The filter lid under our pool robot is opened daily by hand, wet, without tools. One latch at each end holds it: 6,000 latches a year.

The latch hangs outside the frame's end wall, which is 3 thick and leans outward by 0.55° going up. Heights are from the lid's underside, distances from the wall's outer face. The lid's edge lies 0.6 inside that face. The wall has two 3.4 holes, 13 apart, at a height of 42, for 2.9 x 9.5 thread-forming screws put in from inside.

Lifted out full, the robot has 2 kPa of water on a lid opening of 383 x 182, so each latch bears 70 N downward. The lid must snap in when pushed up, and come free with a thumb. A track runs 14 outside the wall, a shaft housing begins at height 59, and nothing may hang lower than 12 below the lid.

A latch that is bent every day in pool water suits acetal: it springs back and doesn't rust. Pool chlorine does slowly attack it and make it brittle, so a latch that turns chalky or shows cracks must be replaced. One moulding serves as spring, hook and thumb piece.

The blade is 24 wide and 3 thick and hangs flat on the wall. At 70 N the water on the lid puts only 1 MPa of tension in it, and the hook's offset adds bending of about 8 MPa. The hook reaches 4 under the lid. Below the screw bosses some 39 of blade is free, so moving the hook out by 4 strains it 1.5 × 3 × 4 / 39² = 1.2 % and takes about 30 N.

Below the hook the blade runs on to 8.8 under the lid. Three sloping ribs there let the rising lid push the hook aside, and give the thumb a ramp. Two bosses stand 5 out from the blade, so each screw gets 6.5 of thread. The play in the wall's holes lets the hook be set snug to the lid.

The part in CadQuery (millimetres):

```python
"""Lid latch. Hangs outside the end wall and hooks under the lid, in tension; a thumb on its ramp lets the lid go. Its screws' play sets it.

x runs outward from the robot's middle and z up from the pool's floor: the lid's underside is at z = 24, and the foot of the wall's outer face at x = 194.5.
"""

import math
import cadquery as cq

WALL = 3
FINE = math.tan(math.radians(0.55))  # draft of the bosses, their holes and the frame's wall
SMALL_PILOT = 2.3
SMALL_BOSS = 6.6
RIM_Z = 27
OPEN_X = 191.5
LATCH_Y = 12
LATCH_HOOK = 4
LATCH_SCREW_Y = 6.5
LATCH_SCREW_Z = 66
LID_X = OPEN_X + WALL - 0.6


def boss(tip, length, d):
    """A boss along x that is d across at its tip and grows by its draft toward its root."""
    return cq.Solid.makeCone(d / 2, d / 2 + FINE * length, length, cq.Vector(*tip), cq.Vector(-1, 0, 0))


def cored(mouth, depth, d):
    """A cored hole along x that is d across at its mouth and narrows by its draft."""
    return cq.Solid.makeCone(d / 2, d / 2 - FINE * depth, depth, cq.Vector(*mouth), cq.Vector(-1, 0, 0))


def wall_x(z):
    """The inner face of the frame's end wall, which leans out by its draft."""
    return OPEN_X + FINE * (z - RIM_Z)


def latch_screws():
    return [(s * LATCH_SCREW_Y, LATCH_SCREW_Z) for s in (-1, 1)]


under, top, low = RIM_Z - WALL, LATCH_SCREW_Z + 8, RIM_Z - WALL - 2.2 * LATCH_HOOK
x0, x1, tip = wall_x(under) + WALL, wall_x(top) + WALL, LID_X - LATCH_HOOK

latch = (
    cq.Workplane("XZ")
    .polyline([
        (x1, top), (x0, under), (tip, under), (tip, under - 1), (tip + 1, under - 2.6),
        (x0, under - 2.7), (x0, low), (x0 + WALL, low), (x1 + WALL, top),
    ])
    .close()
    .extrude(LATCH_Y, both=True)
)

for y in (3 - LATCH_Y, 0, LATCH_Y - 3):
    rib = (
        cq.Workplane("XZ", origin=(0, y, 0))
        .polyline([(tip + 1, under - 2.6), (x0, low), (x0 + 1, low), (x0 + 1, under - 2)])
        .close()
        .extrude(1.2, both=True)
    )
    latch = latch.union(rib)

for y, z in latch_screws():
    latch = latch.union(cq.Workplane(obj=boss((x1 + 8, y, z), 7, SMALL_BOSS)))
for y, z in latch_screws():
    latch = latch.cut(cq.Workplane(obj=cored((x1 + 9, y, z), 10, SMALL_PILOT + 0.15)))

result = latch
```
